A motor controller in its flat-bottomed case, 96 x 60 mm and about 0.3 kg, rides on top of a drone's 50 mm round arm tube, and this part is the upper half of the clamp that holds it there. The case's floor must lie 31 mm above the tube's axis and is held by two M4 screws that reach 8 mm below it, at 11 mm along the tube and 14 mm to the left, seen from above, from the clamp's middle and at the point diagonally opposite; the lower half is a band whose two M4 screws come up 32.5 mm to either side of the axis. The tube is thin and mustn't be drilled for this, the arm shakes with the rotor and is washed down daily, and 1200 are needed a year.

Seen along the tube, the part has the same outline from end to end: a half-round seat below, a flat on top and a flange at each side. An extrusion gives all of that, so each piece is only sawn to 38 mm and drilled in a jig. That suits 1200 a year.

The top is 43 mm wide and 31 mm above the axis. Under the case's screws there is still 10.3 mm of metal above the tube, enough for the 8 mm that they reach in. The flanges are 5.5 mm thick and tapped M4 for the band's screws. They stop 0.5 mm above the tube's middle, so with a like flange below a 1 mm gap remains and the screws grip the tube instead of closing metal on metal.

The middle of the top stays whole. The case's floor covers it and the tube below isn't drilled, so a hole there would lead nowhere and only trap wash water.

The 6061 is anodised against spray and washing.

The model, in CadQuery:

```python
"""Controller saddle."""

import cadquery as cq

BOTH = (1, -1)
TUBE_D = 50
SADDLE_TOP = 31
CLAMP_GAP = 1
CLAMP_FLANGE = 6
CLAMP_BOLT_Y = 32.5
CLAMP_HALF = 38
BAND_L = 38
BAND_TAPS = [(11, 14), (-11, -14)]
BAND_BOLTS = [(0, y * CLAMP_BOLT_Y) for y in BOTH]
TAP_D = 4
CORNER_R = 1


def saddle_body(length):
    """The upper half of a split clamp on the 50 mm tube, with a flat back."""
    half = [
        (CLAMP_HALF, CLAMP_GAP / 2),
        (CLAMP_HALF, CLAMP_FLANGE),
        (28, CLAMP_FLANGE),
        (21.5, 19),
        (21.5, SADDLE_TOP),
    ]
    body = (
        cq.Workplane("YZ")
        .polyline([*half, *[(-x, y) for x, y in half[::-1]]])
        .close()
        .extrude(length / 2, both=True)
    )
    body = body.faces(">Z").edges("|X").fillet(CORNER_R)
    body = body.faces(">Y or <Y").edges("|X and >Z").fillet(CORNER_R)
    tube = cq.Workplane("YZ").circle(TUBE_D / 2).extrude(length, both=True)
    return body.cut(tube)


holes = (
    cq.Workplane("XY")
    .pushPoints(BAND_BOLTS + BAND_TAPS)
    .circle(TAP_D / 2)
    .extrude(SADDLE_TOP)
)

result = saddle_body(BAND_L).cut(holes)
```
